For a padlock with a shackle of up to 7 mm, a cabinet latch needs a fixed lug that sticks out through its closed handle. Heights are from the door's face: the lug stands in a housing socket 7.7 x 13.7 mm with its floor at 5.2 mm, held by an M5 x 12 screw from behind through a 3 mm wall, and the handle, hinged 84.2 mm away and 14 mm up, comes down over it on an arc with a window 8.6 x 17.4 mm and ends with its top at 19.3 mm. Nothing may stand higher than 40 mm; a hand forcing the handle against the padlock pulls the lug with about 180 N, and it will be outdoors, handled and scraped, on 50,000 doors a year.

Padlocks scrape off any coating, so the lug is bare stainless steel. It has one outline through its 7.5 mm thickness, which suits pressing and sintering. Small edge chamfers end in a flat for the punches.

It is 13.5 mm wide, a close fit in the socket, so the socket's walls take sideways blows. The 8.2 mm hole has its centre at 28.4 mm. That leaves 5 mm between the closed handle and the hole, and 2.65 mm of metal beside it. With 180 N the eye sees under 5 MPa, so there is plenty left for prying.

The top is a half round about the hole. It ends at 35.2 mm, and its shape suits a window that arrives on an arc.

The screw hole runs across the pressing direction, so it is drilled and tapped afterwards, with 10.5 mm of thread for the 9 mm that the screw reaches in.

CAD program (OpenSCAD, mm):

```openscad
// Hasp.

$fn = 96;

SOCKET_Z = 5.2;
HASP_T = 7.5;
HASP_H = 13.5;
HASP_HOLE_D = 8.2;
HASP_HOLE_Z = 28.4;
HASP_SCREW_D = 5;
HASP_PITCH = 0.8;
HASP_THREAD = 10.5;

reach = HASP_HOLE_Z - SOCKET_Z;
eps = 0.01;

// Drawn flat, as it is pressed: the foot at x = 0, the eye toward +x.
module hasp_outline(inset = 0) {
    corner = 0.8;
    hull() {
        translate([reach, 0])
            circle(r = HASP_H / 2 - inset);
        for (side = [-1, 1])
            translate([corner, side * (HASP_H / 2 - corner)])
                circle(r = corner - inset);
    }
}

module hasp_eye(edge, land) {
    translate([reach, 0, 0]) {
        cylinder(d = HASP_HOLE_D, h = HASP_T + 2 * eps, center = true);
        for (side = [0, 1])
            mirror([0, 0, side])
                translate([0, 0, HASP_T / 2 - edge])
                    cylinder(
                        r1 = HASP_HOLE_D / 2 + land,
                        r2 = HASP_HOLE_D / 2 + land + edge + eps,
                        h = edge + eps
                    );
    }
}

module hasp_compact() {
    edge = 0.2;
    land = 0.15; // the edge's chamfer ends in a flat for the punches
    difference() {
        union() {
            hull() {
                linear_extrude(HASP_T, center = true)
                    hasp_outline(land + edge);
                linear_extrude(HASP_T - 2 * edge, center = true)
                    hasp_outline(land);
            }
            linear_extrude(HASP_T - 2 * edge, center = true)
                hasp_outline();
        }
        hasp_eye(edge, land);
    }
}

module hasp() {
    difference() {
        hasp_compact();
        translate([-eps, 0, 0])
            rotate([0, 90, 0]) {
                cylinder(d = HASP_SCREW_D, h = HASP_THREAD + eps);
                cylinder(d = HASP_SCREW_D - HASP_PITCH, h = HASP_THREAD + 2 + eps);
            }
    }
}

hasp();
```
